Bolted across the tail of a gripper's cylinder rod, this arm takes the pull of a spring that closes the jaws if the air fails. The rod's axis is the datum: it has a 1/4-28 UNF thread, 6.35 mm across, with a jam nut 11.1 mm across flats on either side of the arm and 7.5 mm of thread left between them. The spring runs parallel to the rod, 22 mm away, and pulls forward with up to 58 N through an open hook of 1.2 mm wire, which the fitter must be able to slip on from the side at full stretch. The spring is 7.5 mm across its coils, and the hook's mouth, from its tip to the last coil, is 3 mm. Nothing may reach more than 32 mm from the rod. Dry indoor air; 100 a year.

The pull of 58 N at 22 mm makes a moment of 1,280 N mm, modest enough for plain S235. The outline is laser cut from 6 mm plate, which fits the 7.5 mm of thread, then forked and reamed on the mill and blackened.

Round the 6.6 mm rod hole the hub has an 8 mm radius, wider than the nuts. The section through the hole is 9.4 × 6 mm and bends at 1,280 / 56 = 23 MPa. The arm narrows to a 4.5 mm radius at the spring and ends 26.5 mm from the rod.

There a 2 mm slot, open at the end, lets the hook in from the side. A hole for a pressed 1.5 mm pin crosses the slot, 1.75 mm behind the front face, so the wire bears on a round pin and not on a cut edge.

The hook's mouth sets the pin's size and place. The coils are too wide for the slot and stop at the front face, and the back of the pin lies 1.75 + 0.75 = 2.5 mm behind it, so the 3 mm mouth goes over with 0.5 mm to spare. With a 2.5 mm pin, 2.5 mm behind the face, that distance would be 3.75 mm and the mouth 0.75 mm too small. The hook is 5.1 mm deep inside, so its tip reaches 2.1 mm forward and laps the whole pin. The thin pin bears the pull: 58 N in the middle of the 2 mm slot makes at most 29 N mm and bends it at 29 / 0.33 = 88 MPa, and 1 mm of steel is left in front of it.

CAD program (build123d, mm):

```python
"""Spring arm. The spring's open hook lies in the forked end, over a cross pin."""

from math import acos, degrees
from build123d import *

M6_CLEAR = 6.6
GRIP = 0.02  # press fits of m6 pins in reamed holes
SPRING_X = 22
ARM_T, ARM_HUB_R, ARM_TIP_R = 6, 8, 4.5
HOOK_SLOT = 2
HOOK_PIN_D = 1.5
HOOK_EDGE = 1.75  # the pin's back lies 2.5 behind the front face, within the hook's 3 mm mouth


def arm_sketch():
    turn = acos((ARM_HUB_R - ARM_TIP_R) / SPRING_X)
    with BuildSketch() as arm:
        with BuildLine():
            hub = CenterArc((0, 0), ARM_HUB_R, degrees(turn), 360 - 2 * degrees(turn))
            tip = CenterArc((SPRING_X, 0), ARM_TIP_R, -degrees(turn), 2 * degrees(turn))
            Line(hub @ 1, tip @ 0)
            Line(tip @ 1, hub @ 0)
        make_face()
    return arm.sketch


with BuildPart() as arm:
    extrude(arm_sketch(), ARM_T, dir=(0, 0, 1))
    Hole(M6_CLEAR / 2)
    with Locations((SPRING_X, 0, HOOK_EDGE)):
        Box(2 * ARM_TIP_R, HOOK_SLOT, 2 * ARM_T, mode=Mode.SUBTRACT)
        Cylinder((HOOK_PIN_D - GRIP) / 2, 2 * ARM_HUB_R, rotation=(90, 0, 0), mode=Mode.SUBTRACT)

result = arm.part
```
